The upper half of a toy aircraft's battery case shuts in the cell for good, carries the power socket, and holds the pack in the aircraft until a child frees it with finger and thumb; 200,000 are needed a year. With z = 0 at the joint and x, y from the middle, the tray's mouth is 26.2 x 38.2 mm and its outside 27.6 x 39.6 mm, the socket's base is 7.6 x 4.0 x 2.5 mm at the centre under a plug whose 6.2 x 4.2 mm shroud ends level with the base's top, and two 1.2 mm leads reach it from the +y end. The aircraft's plate has its top at z = -5.7, with notch edges to catch at x = ±16.5, each 11 mm wide, finger wells beyond x = ±18.3, and a notch 5.4 mm wide at y = -11 on the +x side to prevent wrong insertion; corner stops meet the pack at z = 0.75, and the ground is at z = -14.2.

The latches bend at every charge, so the lid is PP. Each is 10 mm wide and 1.1 mm thick and hangs 11.2 mm down beside the tray. Two barbs catch the plate by 0.5 mm, and a lip between them takes the fingertip. Pressing there until the barbs are free strains the root by about 2 %, which PP bears.

The socket stands on the line between the latches, so the pack is pushed and drawn square. Two hooks snap over its base. A rib on each side stiffens the lid against the plug's push and ends 0.25 mm lower than the shroud beside it, so it cannot catch the shroud and hold the pack short of the corner stops. A hollow ridge leads the wires in from the +y end.

A lip 0.9 mm deep enters the tray. A bead at its root melts into the tray's wall in ultrasonic welding, and the case cannot be opened again. The bead stands out 0.2 mm past the tray's mouth all round, over the upper 0.5 mm of the lip. Without it the lip would be no wider than the mouth and have nothing to melt, and the case would not hold shut. The program's result is the lid as moulded, with the bead. A 3 mm tab at y = -11 is the key. The mould works in a straight pull: windows under the hooks let the core form them, and the socket's base covers the windows.

CAD program (FreeCAD, mm):

```python
"""Pack lid, as moulded, with the bead that melts in the weld. Here z = 0 is the ground; the joint with the tray is at z = 14.2."""

import math
import FreeCAD as App
import Part
from FreeCAD import Vector

PP_WALL, PP_RIB = 0.7, 0.8
DRAFT = 0.6
LEAD_IN = 0.6
SOCKET_BASE = (7.6, 4.0, 2.5)
PACK_Z = 4.5
CELL = (25.0, 37.0, 8.0)
CELL_PLAY, SWELLING = 0.5, 1.0
TRAY_ROOM = (CELL[0] + 2 * CELL_PLAY, CELL[1] + 2 * CELL_PLAY, CELL[2] + SWELLING)
TRAY_CORNER = 1.3
PACK_W, PACK_L = TRAY_ROOM[0] + 2 * PP_WALL, TRAY_ROOM[1] + 2 * PP_WALL
TRAY_FLOOR = PACK_Z + PP_WALL
TRAY_TOP = TRAY_FLOOR + TRAY_ROOM[2]
LID_THICK = 0.75
PACK_TOP = TRAY_TOP + LID_THICK
PACK_PLAY = 0.25
LIP_DEEP = 0.9
WELD_BEAD, WELD_DEEP = 0.2, 0.5  # shear joint: the bead at the lip's root melts into the tray's wall
LID_RIB = SOCKET_BASE[2] - PACK_PLAY  # the ribs beside the socket end under the rim of the plug's shroud
TUNNEL = (3.2, 2.2)  # width and height of the way for the socket's leads
HOOK_WIDE, HOOK_BARB, HOOK_WINDOW = 2.6, 0.35, 1.2
HOOK_FACE, HOOK_Z = SOCKET_BASE[0] / 2 + 0.05, PACK_TOP + SOCKET_BASE[2] + 0.05
KEY_Y, KEY_WIDE, KEY_OUT = -11.0, 3.0, 1.6  # lets the pack in one way round only
LATCH_WIDE, LATCH_X, LATCH_THICK, LATCH_Z = 10.0, 15.3, 1.1, 3.0
BARB, BARB_WIDE, BARB_RAMP, FINGER_LIP = 0.6, 2.5, 2.0, 0.8
PLATE_Z = 7.5
PLATE_THICK = 1.0
PLATE_TOP = PLATE_Z + PLATE_THICK
BARB_Z = PLATE_TOP + 0.25


def lean(high, angle=DRAFT):
    """How far a drafted wall leans over that height."""
    return high * math.tan(math.radians(angle))


def prism(points, wide, y=0.0):
    """A profile of (x, z) points, extruded along Y to that width, with its middle at y."""
    corners = [Vector(px, y - wide / 2, pz) for px, pz in points]
    face = Part.Face(Part.makePolygon(corners + corners[:1]))
    return face.extrude(Vector(0, wide, 0))


def rounded_box(size_x, size_y, high, radius, z, x=0.0, y=0.0):
    """A box with rounded upright edges, centred on (x, y), that stands on z."""
    box = Part.makeBox(size_x, size_y, high, Vector(x - size_x / 2, y - size_y / 2, z))
    return box.makeFillet(radius, [e for e in box.Edges if e.BoundBox.ZLength > high / 2])


def half_turn(shape):
    return shape.rotated(Vector(0, 0, 0), Vector(0, 0, 1), 180)


def latch():
    """The latch on +X: a barb at each edge, and a lip in the middle for the fingertip that pinches it and draws the pack."""
    outer, root, top = LATCH_X + LATCH_THICK, PACK_W / 2 - 2, TRAY_TOP + LATCH_THICK
    up, down = lean(top - BARB_Z), lean(BARB_Z - LATCH_Z)
    arm = prism([(root, TRAY_TOP), (LATCH_X - 0.4, TRAY_TOP), (LATCH_X - 0.1, TRAY_TOP - 0.3),
                 (LATCH_X + 0.05, LATCH_Z), (outer - down, LATCH_Z), (outer, BARB_Z),
                 (outer - up, top - LEAD_IN), (outer - up - LEAD_IN, top), (root, top)], LATCH_WIDE)
    for side in (1, -1):
        arm = arm.fuse(prism([(outer - 0.2, BARB_Z), (outer + BARB, BARB_Z), (outer + BARB, BARB_Z + 0.4),
                              (outer - 0.2, BARB_Z + 0.4 + BARB_RAMP)],
                             BARB_WIDE, side * (LATCH_WIDE - BARB_WIDE) / 2))
    arm = arm.fuse(prism([(outer - 0.2, LATCH_Z), (outer + FINGER_LIP, LATCH_Z),
                          (outer + FINGER_LIP, LATCH_Z + FINGER_LIP),
                          (outer + down, LATCH_Z + FINGER_LIP + 0.3), (outer, BARB_Z), (outer - 0.2, BARB_Z)],
                         LATCH_WIDE - 2 * BARB_WIDE))
    half, tip = LATCH_WIDE / 2, LATCH_WIDE / 2 - lean(TRAY_TOP - LATCH_Z)
    outline = [Vector(0, py, pz) for py, pz in (
        (-tip, LATCH_Z), (tip, LATCH_Z), (half, TRAY_TOP), (half, top), (-half, top), (-half, TRAY_TOP))]
    sides = Part.Face(Part.makePolygon(outline + outline[:1])).extrude(Vector(PACK_W, 0, 0))
    return arm.common(sides).removeSplitter()


def socket_hook():
    """The hook on +X that snaps over the socket's base."""
    tip = HOOK_FACE - HOOK_BARB - 0.05
    return prism([(HOOK_FACE, PACK_TOP), (HOOK_FACE + PP_WALL + 0.1, PACK_TOP),
                  (HOOK_FACE + PP_WALL, HOOK_Z + 1.2), (HOOK_FACE + 0.2, HOOK_Z + 1.2),
                  (tip, HOOK_Z + 0.3), (tip, HOOK_Z), (HOOK_FACE, HOOK_Z)], HOOK_WIDE)


def lead_tunnel(wall):
    """The ridge of the lid that takes the cell's leads to the socket; with no wall, the room in it."""
    start, end = SOCKET_BASE[1] / 2 + 0.1, TRAY_ROOM[1] / 2 - PP_WALL + wall
    wide = TUNNEL[0] + 2 * wall
    return Part.makeBox(wide, end - start, TUNNEL[1] + wall, Vector(-wide / 2, start, TRAY_TOP))


def make_pack_lid(bead=0.0):
    """The socket stands in the middle, on the line between the latches, so that the pack is pushed and drawn square. bead: the weld's, before it melts."""
    grow = 2 * lean(TRAY_TOP - PACK_Z)
    mouth = [size + 2 * lean(TRAY_ROOM[2] - LIP_DEEP) for size in TRAY_ROOM[:2]]
    lid = rounded_box(PACK_W + grow, PACK_L + grow, LID_THICK, TRAY_CORNER + PP_WALL, TRAY_TOP)
    lid = lid.makeChamfer(LEAD_IN - 0.1, [e for e in lid.Edges if e.BoundBox.ZMin > TRAY_TOP + LID_THICK / 2])
    # Lip that is welded into the tray
    for deep, more in ((LIP_DEEP, -0.05), (WELD_DEEP, bead)):
        lip = rounded_box(mouth[0] + 2 * more, mouth[1] + 2 * more, deep, TRAY_CORNER + 0.1 + more, TRAY_TOP - deep)
        room = rounded_box(TRAY_ROOM[0] - 2 * PP_WALL, TRAY_ROOM[1] - 2 * PP_WALL, deep, TRAY_CORNER - PP_WALL, TRAY_TOP - deep)
        lid = lid.fuse(lip.cut(room)).removeSplitter()
    # Two ribs take the plug's push to the tray's walls and keep it off the cell
    for side in (1, -1):
        lid = lid.fuse(prism([(0.5 - LATCH_X, PACK_TOP), (LATCH_X - 0.5, PACK_TOP), (LATCH_X - 0.5, PACK_TOP + 1),
                              (SOCKET_BASE[0] / 2, PACK_TOP + LID_RIB), (-SOCKET_BASE[0] / 2, PACK_TOP + LID_RIB),
                              (0.5 - LATCH_X, PACK_TOP + 1)],
                             PP_RIB, side * (SOCKET_BASE[1] / 2 + 0.1 + PP_RIB / 2)))
    lid = lid.fuse(lead_tunnel(PP_RIB)).removeSplitter()
    lid = lid.cut(lead_tunnel(0))
    for shape in (latch(), socket_hook()):
        lid = lid.fuse(shape).fuse(half_turn(shape)).removeSplitter()
    # The socket's base closes the windows that form the hooks
    window = Part.makeBox(HOOK_WINDOW, HOOK_WIDE, LID_THICK, Vector(HOOK_FACE - HOOK_WINDOW, -HOOK_WIDE / 2, TRAY_TOP))
    lid = lid.cut(window).cut(half_turn(window))
    # Key
    key = rounded_box(2 * KEY_OUT, KEY_WIDE, LID_THICK, 0.4, TRAY_TOP, PACK_W / 2, KEY_Y)
    return lid.fuse(key).removeSplitter()


result = make_pack_lid(WELD_BEAD)
Part.show(result)
```
